A slim nylon tower on a robot holds a laser scanner and is open at the top. It needs a lid.
- Mouth: 160 wide and 145 deep outside, corners R12. Its rim is the datum for heights.
- The nylon moves: the rim may grow 0.8 outwards on each side and rise 2.5.
- The lid is held from inside, by a metal leaf that doesn't move with the nylon. The leaf is flat, 132 × 25, starts 6 behind the tower's front face, and its top lies 11.9 above the rim.
- A steel bracket inside rises 8 above the rim.
- Driving rain must not get in. Nothing is screwed through the top.
- White, in sun and frost; 200 a year.

The lid must stay put while the tower grows beneath it, so it is a loose cap that touches only the leaf. I vacuum form it from ABS, with a wall of 2, over one simple tool. Bare ABS yellows and turns brittle in sunlight, so the cap is painted white.

Its flat ceiling lies 12 above the rim, which leaves 0.1 for adhesive on the leaf. It also clears the bracket by 4, and the rising rim by far more.

The skirt hangs 6 below the rim, so rain would have to climb to get in. Outside, the cap measures 167 × 152 at its foot and is 20 high. Inside, it keeps 1.2 from the tower at the rim, more than the 0.8 of growth, so the nylon never pushes the cap off its leaf.

A draft of 3° lets it leave the tool. The upper edge is rounded to 7, which keeps the sheet from thinning there, and inside, the curve ends before the leaf begins.

The model, in OpenSCAD:

```openscad
// Tower cap.
//
// z is measured from the floor under the robot: the tower's rim lies at z = 803. Its front face lies at y = 362, and y runs backwards.

$fn = 96;
eps = 0.01;

CAP_WALL = 2;
TOWER_HALF = 80;
TOWER_Y = [362, 465];
TOWER_R = 12;
CHIN_Y = 507;
TOWER_CAP_Z = [797, 817];
CAP_PLAY = 1.8;
CAP_TAPER = 3;
CAP_FILLET = 7;
CAP_EXTRA = 5;  // the forms start this far below the cap's rim

// One corner of the form: a tapered post with a rounded top edge.
module corner_post(r, start, end, fillet_r) {
    steps = $fn / 4;
    arc_z = end - fillet_r;
    arc_x = r - (arc_z - start) * tan(CAP_TAPER) - fillet_r / cos(CAP_TAPER);

    rotate_extrude()
        polygon(concat(
            [[0, start], [r, start]],
            [for (i = [0:steps])
                let (a = CAP_TAPER + (90 - CAP_TAPER) * i / steps)
                [arc_x + fillet_r * cos(a), arc_z + fillet_r * sin(a)]],
            [[0, end]]
        ));
}

// The cap's outside, or the tool that it is formed over.
module cap_form(by) {
    hull()
        for (x = [-1, 1] * (TOWER_HALF - TOWER_R), y = [TOWER_Y[0] + TOWER_R, CHIN_Y - TOWER_R])
            translate([x, y, 0])
                corner_post(
                    TOWER_R + CAP_WALL + CAP_PLAY - by,
                    TOWER_CAP_Z[0] - CAP_EXTRA,
                    TOWER_CAP_Z[1] - by,
                    CAP_FILLET - by
                );
}

difference() {
    cap_form(0);
    cap_form(CAP_WALL);

    // Everything below the rim
    translate([-TOWER_HALF - TOWER_R, TOWER_Y[0] - TOWER_R, TOWER_CAP_Z[0] - CAP_EXTRA - eps])
        cube([2 * (TOWER_HALF + TOWER_R), CHIN_Y - TOWER_Y[0] + 2 * TOWER_R, CAP_EXTRA + eps]);
}
```
